Fine dry sand must not reach the bearings in the elbow of a rover's digging arm. The moving link has a hub 56 mm across, and from each of its two faces a spigot 48 mm across stands out towards a flat metal face 3.5 mm away. On one side the link swings 135° against that face at up to 30° a second; on the other it only twists by up to 3.6°. This piece closes the space at either side and must not add noticeable friction, because the joint measures its own torque. It has to stay on the spigot by itself during assembly. Two are needed a year.

A rubber lip would seal more tightly but drag more, and dry sand needs only a soft barrier. Wool felt gives one, and two rings are simply cut by laser from 4 mm sheet.

The ring is cut 56 mm outside, the same as the hub. Its bore is 46.5 mm, so it stretches by 3 % over the 48 mm spigot. Its outside then grows to about 57.4 mm and stands some 0.7 mm proud of the hub. That does no harm, as the nearest metal round it leaves a space 60 mm across. That grip keeps it in place while the joint is assembled, and makes it turn with the link and rub only on the flat face.

In the 3.5 mm space the 4 mm felt is squeezed by an eighth. That keeps it touching all round with a light pressure. How much friction remains in the torque reading has to be tested.

The model, in CadQuery:

```python
"""Elbow felt ring."""

import cadquery as cq

FELT_W, FELT_T, FELT_STRETCH = 4, 4, 1.5  # a felt ring, stretched over its seat and squeezed by an eighth, shuts the gap at each side of a link
HUB = 28

felt = cq.Workplane("XY").circle(HUB).circle(HUB - FELT_W - FELT_STRETCH / 2).extrude(FELT_T)

result = felt
```
